Lift-out tank for a spray robot: 30 L of water-based disinfectant, 500 a year. Sizes are from the middle of its underside.

- Well round its foot: 282 mm square inside at the bottom, 300 mm at its rim, 169 mm up; corners 47 to 56 mm radius. The walls must have room to bulge.
- Plug under the tank: 56 mm to the robot's right, 98 mm back. It needs 68 × 76 mm (width, height) from 70 mm back to the rear; its M25 gland seats at 76 mm.
- Mist head, seated at 454 mm on foam squeezed to 2 mm:
  - its basin is 220 × 104 mm and reaches down to 398 mm, and floats reach 124 mm back
  - two pumps hang down to 11 mm; one of them lies 6 to 44 mm to the robot's left, 58 to 102 mm back
  - side grips hang 36 mm down, 104 mm wide narrowing to 76, inward to 126 mm
  - four M4 rivet nuts at 137 mm sideways, 80 mm fore and aft.
- Front level window: 186 × 14 mm, centred at 266 mm; six screws at 33 mm pitch with 5.5 mm bosses, 3.9 mm long, which reach 2.5 mm below the window's seat and leave a gap of 1.4 mm behind it.

HDPE withstands disinfectants, and rotomoulding gives a hollow 6 mm wall with deep recesses from one mould at this volume. The body is moulded shut; mouth and window seat are routed afterwards.

The upper body is 296 mm square. At 167 mm it steps in by 4 mm a side and then leans by 1.5°, which leaves nearly 6 mm for bulging just below the step. The mould parts at that step. 30 L stand at about 414 mm, 38 mm below the rim.

The mouth is 250 × 268 mm but narrows to 225 mm between the grips, whose closed recesses start 124.5 mm out. So a gasket can run unbroken inside them. A tunnel clears the plug, and a 4 mm rib stiffens the floor.

HDPE shrinks onto the mould at the tunnel's sides, and would hold fast there if they were upright. So they have 1.5° of draft, which widens the tunnel to 72 mm at its foot; its end stays upright, as the HDPE shrinks away from it. A rib along the whole floor would pass only 1.7 mm under one of the head's pumps, while a rotomoulded tank can come out 1% too low, which is over 4 mm here; the pump would then hold the head off its gasket. So the rib slopes off at 45° and ends 50 mm back, ahead of that pump, which leaves 5 mm. A floor that is a fifth too thick would take another 1.2 mm, and the pumps hang 441 mm below the rim, so the moulder must also keep at least 442 mm from the rim to the floor inside.

The window's seat is 1.5 mm deep, with five 4 mm ports to let liquid in behind it. Under its bosses 2 mm of wall remains, if the wall is a full 6 mm. Rotomoulded walls vary by about a fifth, which could leave 0.8 mm, so the moulder must keep at least 6 mm behind the window. Where the wall is thicker, it must be faced from inside at the screws until 2 mm remains under the bosses, or the 6.5 mm screws lose their grip. Waves 0.5 mm deep decorate the front and stop at the corners, where they would catch in the mould.

The model, in build123d:

```python
"""Tank. Its origin is the middle of its underside; the front faces -Y, and the robot's left is +X.
TANK_TOP and the names in _Z are heights above the robot's floor."""

import functools
import math
from build123d import *

def tan(angle):
    return math.tan(math.radians(angle))


def corners(x, y, at=(0, 0)):
    """Four points, mirrored about a centre."""
    return [(at[0] + i * x, at[1] + k * y) for k in (-1, 1) for i in (-1, 1)]


def pair(x, y=0, at=(0, 0)):
    """Two points, opposite each other about a centre."""
    return [(at[0] - x, at[1] - y), (at[0] + x, at[1] + y)]


RIVET_NUT_HOLE = 6
PLATE_T = 4.76
DECK_Z = 375
DECK_FLOOR = DECK_Z + PLATE_T
TANK_W = 296
TANK_R = 54
TANK_TOP = 841
TANK_WALL, TANK_FOOT_R = 6, 14  # behind the window, the wall must nowhere be thinner than this
WAIST_Z, WAIST_STEP, TANK_LEAN = 554, 4, 1.5  # it steps in and narrows inside the well, which leaves its walls room to swell
TANK_EDGE_R = 3  # at the seam
MOUTH_W, MOUTH_L, MOUTH_R, RIM_SCREWS = 250, 268, 18, corners(137, 80)  # the rim round the mouth holds the head
MOUTH_WAIST_W, MOUTH_WAIST_L, MOUTH_WAIST_R = 225, 144, 6  # the mouth is narrower between the grips
RIM_GAP = 2
FLOOR_RIB_R, FLOOR_RIB_H, FLOOR_RIB_END = 30, 4, 50  # the rib ends ahead of the head's rear pump
WELL_WALL = 3
MAT_T = 4
TANK_Z = DECK_FLOOR + WELL_WALL + MAT_T
GAUGE_W, GAUGE_Z = 14, (560, 746)
GAUGE_SEAT = 1.5
GAUGE_PLAY = 0.2
GAUGE_PITCH = 33
GAUGE_PORT_D = 4
GAUGE_SINK_D = 7
GAUGE_SINK_H = 2.5
GAUGE_CLEAR = 2.5
GAUGE_SCREWS, GAUGE_PORTS = ([(0, GAUGE_PITCH * (k - (count - 1) / 2)) for k in range(count)] for count in (6, 5))
WAVE_PITCH, WAVE_W, WAVE_DEPTH, WAVE_SHIFT, WAVE_Z, WAVE_FADE = 14, 4, 0.5, 112, (558, 790), 55
GRIP_TOP_W = 104
GRIP_FOOT_W = 76
GRIP_H = 36
GRIP_R = 10
GRIP_PLAY = 0.8
RECESS_X, RECESS_R = 124.5, 3  # the grips lie in closed recesses of the tank
TUNNEL_W, TUNNEL_H, TUNNEL_Y, TUNNEL_R, TUNNEL_LEAN = 68, 76, 70, 8, 1.5  # room under the tank for its plug; the width is at the top
CONDUIT_AT = (-56, 98)
TANK_GLAND_HOLE = 25.4


def carried(plane, x, y, z):
    return Plane(plane.origin + Vector(x, y, z), x_dir=plane.x_dir, z_dir=plane.z_dir)


def block(w, l, r, z0, z1, draft=0, at=(0, 0)):
    """A block with round corners that has its size at z0 and narrows toward z1 (widens, if the draft is negative)."""
    if draft < 0:
        more = abs(z1 - z0) * tan(-draft)
        return block(w + 2 * more, l + 2 * more, r + more, z1, z0, -draft, at)
    with BuildPart() as body:
        with BuildSketch(Plane((*at, z0), x_dir=(1, 0, 0), z_dir=(0, 0, z1 - z0))):
            RectangleRounded(w, l, r) if r else Rectangle(w, l)
        extrude(amount=abs(z1 - z0), taper=draft)
    return body.part


def turned(*points):
    """A body of revolution about Z through (radius, height) points."""
    with BuildPart() as body:
        with BuildSketch(Plane.XZ):
            with BuildLine():
                Polyline(*points, close=True)
            make_face()
        revolve(axis=Axis.Z)
    return body.part


def pin(d, z0, z1, draft=0, at=(0, 0)):
    """A round pin that has its size at z0 and narrows toward z1."""
    return turned((0, z0), (d / 2, z0), (d / 2 - abs(z1 - z0) * tan(draft), z1), (0, z1)).moved(Pos(*at))


def drills(d, points, depth=40):
    """Through holes along Z, to be taken out of a plate."""
    return [pin(d, -depth, depth, at=point) for point in points]


def round_tank(w):
    """Width, length and corner radius of an outline that runs parallel to the tank's."""
    return w, w, TANK_R + (w - TANK_W) / 2


RIM_Z = TANK_TOP - RIM_GAP
TANK_H = RIM_Z - TANK_Z
GAUGE_L = GAUGE_Z[1] - GAUGE_Z[0]
GAUGE_FACE = carried(Plane.XZ, 0, -TANK_W / 2, sum(GAUGE_Z) / 2 - TANK_Z)


def grip_recess(wall):
    """The hollow for the left grip, or a wall round it."""
    more, slope = GRIP_PLAY + wall, (GRIP_TOP_W - GRIP_FOOT_W) / 2 / GRIP_H
    half = lambda y: GRIP_TOP_W / 2 + slope * y + more * math.hypot(1, slope)
    low, high, back = -GRIP_H - more, GRIP_H, carried(Plane.YZ, RECESS_X - wall, 0, TANK_TOP - TANK_Z)
    with BuildPart() as recess:
        with BuildSketch(back) as outline:
            Polygon((-half(low), low), (half(low), low), (half(high), high), (-half(high), high), align=None)
            fillet(outline.vertices(), GRIP_R + more)
        extrude(amount=TANK_W / 4)
        fillet(recess.edges().group_by(Axis.X)[0], RECESS_R + wall)
        if not wall:  # it flares at the seam, as the grip does
            extrude(grip_outline(back.offset(RECESS_R + 1)), amount=TANK_W / 4)
    return recess.part


@functools.cache
def tank_body(wall=0.0):
    waist = WAIST_Z - TANK_Z + wall * tan(45 / 2)
    with BuildPart() as body:
        add(block(*round_tank(TANK_W - 2 * (wall + WAIST_STEP)), waist - WAIST_STEP, wall, TANK_LEAN))
        fillet(body.edges().group_by(Axis.Z)[0], TANK_FOOT_R - wall)
        add(block(*round_tank(TANK_W - 2 * wall), waist, waist - WAIST_STEP, 45))
        add(block(*round_tank(TANK_W - 2 * wall), waist, TANK_H - wall))
        if wall < TANK_EDGE_R:
            fillet(body.edges().group_by(Axis.Z)[-1], TANK_EDGE_R - wall)
        with PolarLocations(0, 2):
            add(grip_recess(wall), mode=Mode.SUBTRACT)
        half = lambda z: TUNNEL_W / 2 + wall + (TUNNEL_H - z) * tan(TUNNEL_LEAN)
        low, high = -TUNNEL_H, TUNNEL_H + wall
        with BuildPart(mode=Mode.SUBTRACT) as tunnel:  # for the plug; its sides lean, to leave the mould
            with BuildSketch(carried(Plane.XZ, CONDUIT_AT[0], TUNNEL_Y - wall, 0)):
                Polygon((-half(low), low), (half(low), low), (half(high), high), (-half(high), high), align=None)
            extrude(amount=-TANK_W / 2)
            fillet(tunnel.edges(), TUNNEL_R + wall)
        rib, end = FLOOR_RIB_R + wall, FLOOR_RIB_END - FLOOR_RIB_H + wall * tan(45 / 2)
        with Locations(Location((0, 0, FLOOR_RIB_H - FLOOR_RIB_R), (-90, 0, 0))):  # a rib that stiffens the floor; its end slopes, to leave the mould
            add(turned((0, -TANK_W / 2), (rib, -TANK_W / 2), (rib, end), (0, end + rib)), mode=Mode.SUBTRACT)
    return body.part


@functools.cache
def tank_waves():
    """The shallow waves across the tank's front. They end at its round corners, where they would hold it in the mould"""
    low, high = (z - TANK_Z for z in WAVE_Z)
    half, third = TANK_W / 2 - TANK_R - 1, (high - low) / 3
    with BuildPart() as waves:
        with BuildSketch(Plane.XZ.offset(TANK_W / 2)):
            with BuildSketch(mode=Mode.PRIVATE) as wave:
                with BuildLine():
                    sides = [Bezier((x, low - 2), (x + 0.15 * WAVE_SHIFT, low + third), (x + 0.85 * WAVE_SHIFT, high - third), (x + WAVE_SHIFT, high + 2)) for x in (0, WAVE_W)]
                    for k in (0, 1):
                        Line(sides[0] @ k, sides[1] @ k)
                make_face()
            with Locations(*[(x, 0) for x in range(-int(half + WAVE_SHIFT) + 20, int(half) - 8, WAVE_PITCH)]):
                add(wave.sketch)
            Polygon((-half, low), (half, low), (half, high - WAVE_FADE), (-half, high), align=None, mode=Mode.INTERSECT)
            with Locations((0, GAUGE_FACE.origin.Z)):  # a flat land round the window
                SlotOverall(GAUGE_L + 14, GAUGE_W + 14, rotation=90, mode=Mode.SUBTRACT)
        extrude(amount=WAVE_DEPTH, both=True)
    return waves.part


def grip_outline(plane, more=0.0, above=2):
    """A side grip, hanging from the seam at y = 0 of that plane."""
    top, foot, low, flare = GRIP_TOP_W / 2 + more, GRIP_FOOT_W / 2 + more, -GRIP_H - more, GRIP_TOP_W / 2 + GRIP_R + 6
    with BuildSketch(plane) as outline:
        with BuildLine():
            Polyline((-flare, 0), (-top, 0), (-foot, low), (foot, low), (top, 0), (flare, 0), (flare, above), (-flare, above), close=True)
        make_face()
        fillet(outline.vertices().filter_by(lambda v: abs(v.X) < flare - 1), GRIP_R)
    return outline.sketch


def gauge_outline(plane, more=0.0):
    with BuildSketch(plane) as outline:
        SlotOverall(GAUGE_L + 2 * more, GAUGE_W + 2 * more, rotation=90)
    return outline.sketch


def mouth_outline(more=0.0):
    with BuildSketch() as outline:
        RectangleRounded(MOUTH_W, MOUTH_L, MOUTH_R)
        with Locations(*pair(MOUTH_WAIST_W / 2 + MOUTH_R)):
            Rectangle(2 * MOUTH_R, MOUTH_WAIST_L, mode=Mode.SUBTRACT)
        fillet(outline.vertices().filter_by(lambda v: abs(v.Y) < MOUTH_WAIST_L / 2 + 1), MOUTH_WAIST_R)
        if more:
            offset(amount=more)
    return outline.sketch


GAUGE_FLOOR = GAUGE_FACE.offset(-GAUGE_SEAT)

with BuildPart() as tank:
    add(tank_body())
    add([tank_body(TANK_WALL), tank_waves()], mode=Mode.SUBTRACT)
    extrude(Pos(0, 0, TANK_H) * mouth_outline(), amount=TANK_WALL + 2, both=True, mode=Mode.SUBTRACT)
    add([pin(RIVET_NUT_HOLE, TANK_H - 10, TANK_H + 10, at=at) for at in RIM_SCREWS], mode=Mode.SUBTRACT)
    extrude(gauge_outline(GAUGE_FLOOR, GAUGE_PLAY), amount=TANK_WALL, mode=Mode.SUBTRACT)
    with Locations(GAUGE_FLOOR):  # seats for the window's bosses, and the ports that fill the gap behind it
        add(drills(GAUGE_SINK_D, GAUGE_SCREWS, GAUGE_SINK_H) + drills(GAUGE_CLEAR, GAUGE_SCREWS, 10) + drills(GAUGE_PORT_D, GAUGE_PORTS, 10), mode=Mode.SUBTRACT)
    add(pin(TANK_GLAND_HOLE, TUNNEL_H - 5, TUNNEL_H + 10, at=CONDUIT_AT), mode=Mode.SUBTRACT)

result = tank.part
```
